Twelve of these are needed a year, two for each syringe machine, to tie the top of a front guard post to the rear post behind it. Both posts are round, 35 mm in diameter, with top pieces of stainless steel 304, stand 980 mm apart between centres and end 2,445 mm above the floor; the part must stay below their tops and no wider than they are. A door hangs on the front post, and when someone leans on it while it stands open, the rail is pushed or pulled lengthwise with up to 200 N; the guard is indoors and wiped daily.

The rail works as a strut between two posts, so a straight flat bar is enough. It is sawn from 25 x 10 mm stainless steel 304, the same steel as the posts' top pieces, and TIG-welded to them.

The length is 980 - 35 = 945 mm, so each end just touches its post. The ends are cut square: across 10 mm of thickness a 35 mm post falls away by only 0.7 mm at the edges, which the weld fills, so no hollow has to be milled.

Lengthwise push could buckle it across its thin side. With hinged ends that takes π² x 200,000 x 2,083 / 945² = 4,600 N, 23 times the load. The 25 mm stand upright, which keeps the bar from sagging and gives a long weld at each post. It needs no holes.

The model, in build123d:

```python
"""Side top rail."""

import math
from build123d import *

POST_D, POST_X, POST_FRONT, POST_REAR, POST_MID = 35, 740, -85, 895, 185
TOP_RAIL_H = 25
TOP_RAIL_T = 10
POSTS = {"front left": (-POST_X, POST_FRONT), "front": (0, POST_FRONT), "front right": (POST_X, POST_FRONT),
         "rear left": (-POST_X, POST_REAR), "rear": (POST_MID, POST_REAR), "rear right": (POST_X, POST_REAR)}
TOP_RAILS = {"Front top rail": [("front left", "front"), ("front", "front right")], "Side top rail": [("front left", "rear left"), ("front right", "rear right")],
             "Long top rail": [("rear left", "rear")], "Short top rail": [("rear", "rear right")]}


def block(x0, x1, y0, y1, z0, z1, mode=Mode.ADD):
    with Locations((min(x0, x1), min(y0, y1), min(z0, z1))):
        Box(abs(x1 - x0), abs(y1 - y0), abs(z1 - z0), align=Align.MIN, mode=mode)


def post_span(a, b):
    return math.dist(POSTS[a], POSTS[b])


name = "Side top rail"

with BuildPart() as part:
    block(POST_D / 2, post_span(*TOP_RAILS[name][0]) - POST_D / 2, -TOP_RAIL_T / 2, TOP_RAIL_T / 2, -TOP_RAIL_H / 2, TOP_RAIL_H / 2)

result = part.part
```
